In a toy's swivelling wheel unit, an upright shaft must turn a level axle at the same speed. This is the gear on the upright shaft. Datum: the point where the two axes cross at 90°.
- Mating gear on the axle: acetal, straight bevel, 14 teeth, module 0.7, 20°, face 2.4 mm.
- Upright shaft: 2 mm steel, knurled at its end for a press fit, coming down to 3.0 mm above the datum.
- Axle: 3 mm thick where it passes below.
- The unit's roof, 5.85 mm above the datum, takes the upward thrust.
- The wheels' inner faces stand 5.7 mm to either side.
- Torque: 5 mN m running, 60 mN m with the motor stalled. There is no slip clutch.
- Up to 187 rpm, greased, in homes.
- Make 100,000 a year.

Equal speeds mean equal gears: 14 teeth on a 45° cone. The stall torque decides whether they last. At the mean radius it gives 60/4.05 = 15 N, or about 33 MPa at the root of a tooth 2.4 mm wide. Moulded nylon bears that, and it runs well against the acetal mate.

The shaft comes from above, so the bore is blind: 2.8 mm deep, with 0.9 mm of plastic under it. The shaft stops on that floor, which sets the gear's height without a gauge. The nose ends 2.1 mm above the datum and clears the axle by 0.6 mm.

Bevel teeth push the gear upward, with about 4 N at stall. Its flat back lies 0.05 mm under the roof and takes that thrust. The gate is therefore on the nose, so that the back stays smooth.

The model, in build123d:

```python
"""Centre pinion. The upper mitre gear; the centre shaft stops on the floor of its bore."""

import math
from build123d import *

DRAFT = 0.75
LEAD = 0.3
PRESS = 0.02  # before a shaft's knurl bites
MODULE = 0.5
PRESSURE_ANGLE = 20
MITRE_MODULE, MITRE_TEETH, MITRE_FACE, MITRE_BACK, MITRE_BACKLASH = 0.7, 14, 2.4, 5.8, 0.16
SHAFT_D = 2
SHAFT_Z = 15
SHAFT_CAP = 0.9
WHEEL_D = 24
AXLE_Z = WHEEL_D / 2


def polar(r, angle, z=0):
    return Vector(r * math.cos(math.radians(angle)), r * math.sin(math.radians(angle)), z)


def slant(height):
    return abs(height) * math.tan(math.radians(DRAFT))


def turned(*points):
    """A solid of revolution about z through (r, z) points; a third number rounds that corner."""
    with BuildPart() as solid:
        with BuildSketch(Plane.XZ) as section:
            Polygon(*(p[:2] for p in points), align=None)
            for r, z, radius in (p for p in points if len(p) == 3):
                fillet(section.vertices().sort_by_distance((r, z, 0))[0], radius)
        revolve(axis=Axis.Z)
    return solid.part


def bore(d, mouth, end, drafted=False):
    """A cored hole, d across at its end, with a lead-in at its mouth."""
    way, r = math.copysign(1, end - mouth), d / 2 + slant(end - mouth) * drafted
    return turned((0, mouth), (r + LEAD, mouth), (r, mouth + way * LEAD), (d / 2, end), (0, end))


def half_tooth(teeth, shift, r):
    """Half the angle, in radians, that an involute tooth takes up at radius r."""
    involute = lambda a: math.tan(a) - a
    pressure = math.radians(PRESSURE_ANGLE)
    base = MODULE * teeth / 2 * math.cos(pressure)
    return (math.pi / 2 + 2 * shift * math.tan(pressure)) / teeth + involute(pressure) - involute(math.acos(min(base / r, 1)))


def mitre_gear(nose_r, nose_z, phase):
    """A straight bevel gear about z, the apex of its 45 degree pitch cone at the origin, with a gap at the phase angle and a hub toward the apex."""
    r, lean = MITRE_MODULE * MITRE_TEETH / 2, math.sqrt(0.5)
    cone, addendum, dedendum = r / lean, MITRE_MODULE, -1.25 * MITRE_MODULE
    toe = 1 - MITRE_FACE / cone
    heel = lambda height: (r + height * lean, r - height * lean)
    base = cone * (math.cos(math.radians(PRESSURE_ANGLE)) - 1)

    def flank(height, side):
        """A point of the involute on the back cone, as seen from the apex in the plane z = 1."""
        tooth = half_tooth(MITRE_TEETH / lean, 0, (cone + height) * MODULE / MITRE_MODULE) - MITRE_BACKLASH / 4 / cone
        return polar(heel(height)[0] / heel(height)[1], side * (180 / MITRE_TEETH - math.degrees(tooth / lean)))

    with BuildPart() as gap:
        for z in (r * toe / 2, 2 * r):
            with BuildSketch(Plane.XY.offset(z)):
                with BuildLine():
                    for side in (1, -1):
                        ThreePointArc(*(flank(height, side) * z for height in (base, 0.3 * addendum, 1.3 * addendum)))
                    Line(flank(1.3 * addendum, 1) * z, flank(1.3 * addendum, -1) * z)
                    foot = [Vector(heel(dedendum)[0] / heel(dedendum)[1], 0.7 * flank(base, side).Y) * z for side in (1, -1)]
                    Polyline(flank(base, 1) * z, *foot, flank(base, -1) * z)
                make_face()
        loft(ruled=True)
    (tip_r, tip_z), (root_r, root_z) = heel(addendum), heel(dedendum - 0.1)
    with BuildPart() as gear:
        add(turned((0, nose_z), (nose_r, nose_z), (nose_r + 0.05, root_z * toe), (root_r * toe, root_z * toe), (tip_r * toe, tip_z * toe), (tip_r, tip_z), (tip_r + 0.02, MITRE_BACK), (0, MITRE_BACK)))
        with PolarLocations(0, MITRE_TEETH, phase):
            add(gap.part, mode=Mode.SUBTRACT)
    return gear.part


floor = SHAFT_Z - AXLE_Z
with BuildPart() as gear:
    add(mitre_gear(2.1, floor - SHAFT_CAP, -90))
    add(bore(SHAFT_D - PRESS, MITRE_BACK, floor), mode=Mode.SUBTRACT)

result = gear.part
```
